A gantry's cross beam rests on a truck at each end. This part is the seat on top of the truck, to which the beam is fixed and aligned. 24 a year.

Datum: u = 0 on the rail's centre line, outward positive; y = 0 at the middle of the wheelbase.

- Below: two upright steel cheeks, 15 mm thick, outer faces at u = ±125, top edges from y = −448 to 240. A 12 mm cross plate closes them at y = −460.
- Above: the beam's flat floor, from y = −115 to 285, with M16 threads in pads on top of it at u = ±152 and y = −60, 35, 130 and 225.
- Two 12 mm dowels fix the alignment, at (152, −12) and (−152, 178).
- Load: 7 kN down, and 13.6 kN m about the vertical if this truck jams while the other, 4 m away, pushes with 3.4 kN.
- The bolts are put in from below, beside the cheeks.

The joint has to resist being twisted more than being pressed. Eight M16 bolts at about 80 kN each, with friction of 0.1 and a mean radius of 184 mm, hold 11.8 of the 13.6 kN m asked. The two dowels, 358 mm apart, take the rest with 5 kN each.

I make it a flat S235 plate, 400 × 760 × 20 mm, laser-cut and welded to the cheeks. It runs 15 mm past the cross plate for a fillet weld, and ends flush with the beam's far face. The bolts lie 27 mm outside the cheeks, which leaves 15 mm between a 24 mm screw head and the steel beside it.

The 17.5 mm bolt holes are drilled after welding, so that its heat can't shift the pattern. The 12 mm dowel holes are reamed together with the beam's floor once the truck is aligned.

CAD program (build123d, mm):

```python
"""Saddle."""

from build123d import *

RISER_NEAR = -460
SADDLE_T, SADDLE_IN, SADDLE_OUT = 20, -220, 180
BEAM_BOLTS = [(u, y) for u in (-152, 152) for y in (-60, 35, 130, 225)]
BEAM_DOWELS = [(152, -12), (-152, 178)]
BEAM_FAR = 285
UP, DOWN, RIGHT, LEFT, FAR, NEAR = (0, 0, 1), (0, 0, -1), (1, 0, 0), (-1, 0, 0), (0, 1, 0), (0, -1, 0)
AIM = {UP: (0, 0, 0), DOWN: (180, 0, 0), RIGHT: (0, 90, 0), LEFT: (0, -90, 0), FAR: (-90, 0, 0), NEAR: (90, 0, 0)}
CUT = Mode.SUBTRACT


def at(x=0, y=0, z=0, way=UP):
    """A place whose z axis points that way."""
    return Pos(x, y, z) * Rot(*AIM[way])


def bosses(d, length, way, points, mode=Mode.ADD):
    with Locations(*[at(*p, way) for p in points]):
        Cylinder(d / 2, length, align=(Align.CENTER, Align.CENTER, Align.MIN), mode=mode)


def holes(d, depth, way, points):
    bosses(d, depth, way, points, CUT)


def outline(points, plane=Plane.XY):
    """A sketch through corners (a, b) or rounded corners (a, b, radius)."""
    turn = sum(p[0] * q[1] - p[1] * q[0] for p, q in zip(points, [*points[1:], points[0]]))
    with BuildSketch(plane) as sketch:
        Polygon(*[p[:2] for p in points[::1 if turn > 0 else -1]], align=None)
        for a, b, radius in (p for p in points if len(p) > 2):
            fillet(sketch.vertices().sort_by_distance((a, b, 0))[0], radius)
    return sketch.sketch


def rectangle(a0, a1, b0, b1, radius=0, plane=Plane.XY):
    return outline([(a, b, radius)[:3 if radius else 2] for a, b in ((a0, b0), (a1, b0), (a1, b1), (a0, b1))], plane)


with BuildPart() as part:
    extrude(rectangle(SADDLE_IN, SADDLE_OUT, RISER_NEAR - 15, BEAM_FAR, 10), SADDLE_T / 2, both=True)
    holes(17.5, SADDLE_T, UP, [(*p, -SADDLE_T / 2) for p in BEAM_BOLTS])
    holes(12, SADDLE_T, UP, [(*p, -SADDLE_T / 2) for p in BEAM_DOWELS])

result = part.part
```
